The gear takes a servo motor's torque, 29 N m at peak and 4,200 rpm, to three gears of a robot's elbow reducer at once. Measure from the end face of the motor's coupling, which has a 32 mm bore, 27 mm of free depth and a keyway for a 10 × 8 mm key. The three gears have 70 teeth of module 1 and 20°, lie 45 mm off the axis and run from 82 to 96 mm out; the reducer's face follows at 98 mm, with a 30 mm hole on the axis. An M8 screw from the far end must reach the motor shaft. It all runs in grease. The maker can't grind teeth after hardening. 1,500 a year.

A 45 mm centre distance and 70 teeth leave 20 teeth of module 1. That gear is only 22 mm across, so I make it in one piece with its shaft, from 16MnCr5.

The shank is 31.99 mm by 26 mm, with a key seat 5 mm deep. A 40 mm collar beside it bears on the coupling. The stem is 28 mm thick, then narrows to 17 mm for 19 mm. That is below the 17.5 mm root, so the hob can run out.

The teeth stand from 80 to 97 mm, which covers the mating gears and stays 1 mm off the reducer. Each tooth is thinned by 0.1 mm, as room for what hardening moves.

A 9 mm bore passes the M8 screw. Its head, 13 mm across and 8 mm high, bears on the gear's end and reaches 105 mm, inside the reducer's 30 mm hole. In the neck, 29 N m gives 29,000 × 8.5 / 7,555 = 33 MPa of shear. Shared by three meshes, the teeth see about 215 MPa in bending, which case-hardened steel carries.

CAD program (CadQuery, mm):

```python
"""Elbow input gear. z = 0 is the shank's end inside the coupling, and z points to the teeth; the coupling's end face is at z = 26."""

import math
import cadquery as cq

CLOSE_PLAY = 0.01  # off a ground seat in a ground bore, pushed together by hand (H6/h5)
LEAD_IN = 0.5
KEY_WIDTH, KEY_LENGTH, KEY_HEIGHT, KEY_SUNK = 10, 22, 8, 5  # DIN 6885-1
PRESSURE_ANGLE = 20
FAST_THINNING = 0.1
MAIN_SHAFT = 32
SHANK = 26
MODULE, COUNT, TEETH_START, TEETH_END = 1, 20, 106, 123
BORE = 9
# steps of (diameter, length, edges with a lead-in) from z = 0
ELBOW_GEAR = [
    (MAIN_SHAFT - CLOSE_PLAY, SHANK, "<Z"),
    (40, 10, "%CIRCLE"),
    (28, 51, ">Z"),
    (17, 19, None),
    (22, 17, "%CIRCLE"),
]


def polar(radius, angle):
    return radius * math.cos(math.radians(angle)), radius * math.sin(math.radians(angle))


def half_tooth(module, count, radius, thinned):
    """Half the angle, in degrees, that an involute tooth takes at a radius."""
    pitch, pressure = module * count / 2, math.radians(PRESSURE_ANGLE)
    there = math.acos(min(1, pitch * math.cos(pressure) / radius))
    return math.degrees((math.pi / 2 * module - thinned) / (2 * pitch) + math.tan(pressure) - pressure - math.tan(there) + there)


def gap(r, side):
    """A point on one flank (side 1 or -1) or the middle (0) of a tooth gap."""
    return polar(r, 180 / COUNT + side * (180 / COUNT - half_tooth(MODULE, COUNT, r, FAST_THINNING)))


# turned blank
wheel = cq.Workplane("XY")
z = 0
for d, length, edges in ELBOW_GEAR:
    step = cq.Workplane("XY", origin=(0, 0, z)).circle(d / 2).extrude(length)
    if edges:
        step = step.edges(edges).chamfer(LEAD_IN)
    wheel = wheel.union(step)
    z += length
wheel = wheel.faces("<Z").workplane(origin=(0, 0, 0)).hole(BORE)

# teeth
pitch = MODULE * COUNT / 2
root, tip = pitch - 1.25 * MODULE, pitch + 1.1 * MODULE
first = pitch * math.cos(math.radians(PRESSURE_ANGLE))
radii = [first + (tip - first) * share for share in (0, 0.1, 0.35, 0.65, 1)]
cutter = (
    cq.Workplane("XY", origin=(0, 0, TEETH_START))
    .moveTo(*gap(root, 1))
    .lineTo(*gap(first, 1))
    .spline([gap(r, 1) for r in radii[1:]], includeCurrent=True)
    .threePointArc(gap(tip, 0), gap(tip, -1))
    .spline([gap(r, -1) for r in radii[-2::-1]], includeCurrent=True)
    .lineTo(*gap(root, -1))
    .close()
    .extrude(TEETH_END - TEETH_START)
)
for k in range(COUNT):
    wheel = wheel.cut(cutter.rotate((0, 0, 0), (0, 0, 1), k * 360 / COUNT))

# key seat in the shank
key = (
    cq.Workplane("YZ", origin=(MAIN_SHAFT / 2 - KEY_SUNK, 0, SHANK / 2))
    .slot2D(KEY_LENGTH, KEY_WIDTH, 90)
    .extrude(KEY_HEIGHT)
)

result = wheel.cut(key)
```
